The lower half of a drone's removable battery case, this piece holds the cell and keeps the pack in the aircraft. Heights are from the ground that the aircraft stands on, and y runs toward the tail. The cell is 25 × 13 × 44 mm, lies on a 0.8 mm pad and ends at y 38.5. The pack slides in through the tail on rails at z 22.2, whose inner ends are 22.6 mm apart, between guides 28.2 mm apart, and its lid begins at z 30.5. At the front, y −14, a socket 9 × 5.4 mm centred at z 30.5 has 1 mm flanges and takes a 20 N push. The aircraft's rear wall stands from y 56.35 to 57.5 with its top at z 21.95, and the pack must catch behind it. A ledge on the lid at z 27.0, out to y 64, gives the thumb something to pinch against. Users change packs by hand at every flight; 100,000 trays a year.

A latch that bends at every flight calls for nylon, and moulding lets the tray's own floor run out into it. The latch is 20 mm wide, 1.2 mm thick and 23.4 mm long from its root. Pinched 3.5 mm to the ledge, it strains 1.5 × 1.2 × 3.5 / 23.4² = 1.2 % at the root. Its hook rises about 1.7 mm and needs 1.15 mm to clear the wall.

The rest of the case has 0.6 mm walls to save mass. It is 27.8 mm wide, at least 0.2 mm clear of the guides a side, and its nose is rounded and ramped to find the rails.

A partition behind the cell roots the latch and shuts the cell off from the latch's slots.

Ribs at the front reach round the socket's flanges, so the case and not the adhesive takes the 20 N.

Four tongues on the side walls locate the lid, which is then welded on.

The model, in build123d:

```python
"""Battery tray. Its floor runs out into the latch, whose hook falls in behind the belly's rear wall"""

import math
from build123d import *

BELLY_WALL = 1.15
DRAFT, SHUT_OFF = 1.0, 3.2  # the second on edges along which a mould's halves shut on each other
SEAM = 0.1
GLUE = 0.15
TAIL_Y = 57.5
WAIST_Z = 22.0
PACK_X, PACK_Y, PACK_Z, PACK_SPLIT, PACK_WALL = 13.9, (-14.0, TAIL_Y), (22.3, 38.7), 30.5, 0.6
LATCH_Y = 40.6
LATCH_W = 20.0
LATCH_T = 1.2
LATCH_HOOK = 1.2
LATCH_PLAY = 0.5
GRIP_L = 6.5
PLUG_W = 9.0
PLUG_H = 5.4
SOCKET_FLANGE, SOCKET_SEAT = 1.0, 0.85  # the socket's flanges, as wide as thick, and the ribs that reach round them


def tan(degrees):
    return math.tan(math.radians(degrees))


def box(x0, x1, y0, y1, z0, z1):
    return Solid.make_box(abs(x1 - x0), abs(y1 - y0), abs(z1 - z0), Plane((min(x0, x1), min(y0, y1), min(z0, z1))))


def outline(points, radius=0.0):
    """A closed wire through points in space; a fourth number is that corner's own radius."""
    corners, edges = [], []
    for before, point, after in zip([points[-1], *points], points, [*points[1:], points[0]]):
        a, p, b = (Vector(*v[:3]) for v in (before, point, after))
        r = point[3] if len(point) > 3 else radius
        u, v = (a - p).normalized(), (b - p).normalized()
        half = math.radians(u.get_angle(v)) / 2
        reach = r / math.tan(half)
        corners.append((p + u * reach, p + (u + v).normalized() * (r / math.sin(half) - r), p + v * reach) if r else (p,))
    for corner, following in zip(corners, [*corners[1:], corners[0]]):
        edges += [Edge.make_three_point_arc(*corner)] if len(corner) > 1 else []
        edges.append(Edge.make_line(corner[-1], following[0]))
    return Wire(edges)


def inset(points, by):
    """A plan outline (x, y, radius), run anticlockwise, moved inward."""
    moved = []
    for a, p, b in zip([points[-1], *points], points, [*points[1:], points[0]]):
        u, v = Vector(p[0] - a[0], p[1] - a[1]).normalized(), Vector(b[0] - p[0], b[1] - p[1]).normalized()
        k, r = by / (1 + u.dot(v)), p[2] if len(p) > 2 else 0
        moved.append((p[0] - (u.Y + v.Y) * k, p[1] + (u.X + v.X) * k, r and max(r - math.copysign(1, u.cross(v).Z) * by, 0.15)))
    return moved


def stack(plan, *levels):
    """A solid through copies of a plan outline, each level given as (z, inset)."""
    turn = sum(a[0] * b[1] - a[1] * b[0] for a, b in zip(plan, [*plan[1:], plan[0]]))
    plan = list(plan)[:: 1 if turn > 0 else -1]
    return Solid.make_loft([outline([(x, y, z, r) for x, y, r in inset(plan, by)]) for z, by in levels], ruled=True)


def drafted(plan, z0, z1, draft=DRAFT):
    """The plan outline at z0, growing smaller toward z1."""
    return stack(plan, (z0, 0), (z1, abs(z1 - z0) * tan(draft)))


def rect(x0, x1, y0, y1, r=0.0):
    return [(x0, y0, r), (x1, y0, r), (x1, y1, r), (x0, y1, r)]


def rib(x0, x1, y0, y1, z0, z1, r=0.0):
    return drafted(rect(x0, x1, y0, y1, r), z0, z1, 0.6)


def fin(x0, x1, y0, y1, z0, z1):
    """A rib of this size at its tip z1, growing toward its root at z0."""
    return stack(rect(x0, x1, y0, y1), (z1, 0), (z0, -abs(z1 - z0) * tan(0.6)))


def across(profile, x0=-60.0, x1=60.0, radius=0.0):
    """A side view (y, z) drawn out along x."""
    return Solid.extrude(Face(outline([(x0, *p) for p in profile], radius)), (x1 - x0, 0, 0))


def both(*shapes):
    """The shapes and their mirror images on the other side of the aircraft."""
    return [*shapes, *(s.mirror(Plane.YZ) for s in shapes)]


def cut(*shapes):
    add(list(shapes), mode=Mode.SUBTRACT)


def pack_half(z, depth):
    """Half of the battery's case, from the weld to its floor or roof at z. The nose is rounded and ramped, to find its way in."""
    way, x, (nose, tail) = math.copysign(1, z - PACK_SPLIT), PACK_X - depth, (PACK_Y[0] + depth, PACK_Y[1] - depth)
    shape = drafted([(-x, nose, 3.5 - depth), (x, nose, 3.5 - depth), (x, tail, 1.6 - depth), (-x, tail, 1.6 - depth)], PACK_SPLIT - way * depth, z - way * depth, 0.7)
    low = z - way * (2.6 + 1.15 * depth)
    return shape.fillet(1.25 - depth, shape.edges().group_by(Axis.Z)[-1 if way > 0 else 0]) - across([(PACK_Y[0] - 1, low), (PACK_Y[0] + 6, low + way * 3.9), (PACK_Y[0] - 1, low + way * 3.9)])


def partition(z, thick):
    """Shuts the cell's room off from the latch's."""
    return fin(-PACK_X, PACK_X, LATCH_Y - 1.3, LATCH_Y - 1.3 + thick, z, PACK_SPLIT) & pack_half(z, PACK_WALL / 2)


def plug_window():
    return box(-PLUG_W / 2, PLUG_W / 2, PACK_Y[0] - 1, PACK_Y[0] + 2, PACK_SPLIT - PLUG_H / 2, PACK_SPLIT + PLUG_H / 2)


def socket_seats(z):
    """A slot for each of the socket's flanges, so that the case takes the plug's push."""
    inner, side, front, back = PLUG_W / 2 + SEAM, PLUG_W / 2 + SOCKET_FLANGE + GLUE, PACK_Y[0], PACK_Y[0] + PACK_WALL + SOCKET_FLANGE + GLUE
    plan = [(side, front), (side + SOCKET_SEAT, front), (side + SOCKET_SEAT, back + SOCKET_SEAT, 0.6), (inner, back + SOCKET_SEAT), (inner, back), (side, back)]
    return both(stack(plan, (PACK_SPLIT, 0), (z, -abs(z - PACK_SPLIT) * tan(0.6))) & pack_half(z, PACK_WALL / 2))


def latch_slots():
    floor, half = PACK_Z[0], LATCH_W / 2
    return [*both(box(half, half + 1.1, LATCH_Y, 60, floor - 1, floor + 3)), stack(rect(-half - 1.1, half + 1.1, TAIL_Y - 3, 60), (floor + PACK_WALL, 0), (floor + PACK_WALL + 10, -10 * tan(SHUT_OFF)))]


floor, half, hook, end = PACK_Z[0], LATCH_W / 2, TAIL_Y - BELLY_WALL - LATCH_PLAY, TAIL_Y + GRIP_L
with BuildPart() as part:
    add(pack_half(floor, 0))
    cut(pack_half(floor, PACK_WALL), plug_window(), *latch_slots())
    add(across([(hook - 0.5, WAIST_Z - LATCH_HOOK), (hook - 3.6, floor), (LATCH_Y - 1, floor), (LATCH_Y - 1, floor + LATCH_T), (end, floor + LATCH_T), (end, floor - 0.8), (end - 1, floor - 0.8), (end - 1.3, floor),
                (hook, floor), (hook, WAIST_Z - LATCH_HOOK)], -half, half))
    add(partition(floor, 1.2))  # the latch is rooted in it
    add(socket_seats(floor))
    for y in (-9.5, 49):  # tongues that locate the lid
        add(both(rib(PACK_X - PACK_WALL - 0.9, PACK_X - PACK_WALL - 0.1, y, y + 3, floor + 0.4, PACK_SPLIT + 1), box(PACK_X - PACK_WALL - 0.6, PACK_X - 0.4, y + 0.15, y + 2.85, floor + 0.6, PACK_SPLIT)))

result = part.part
```
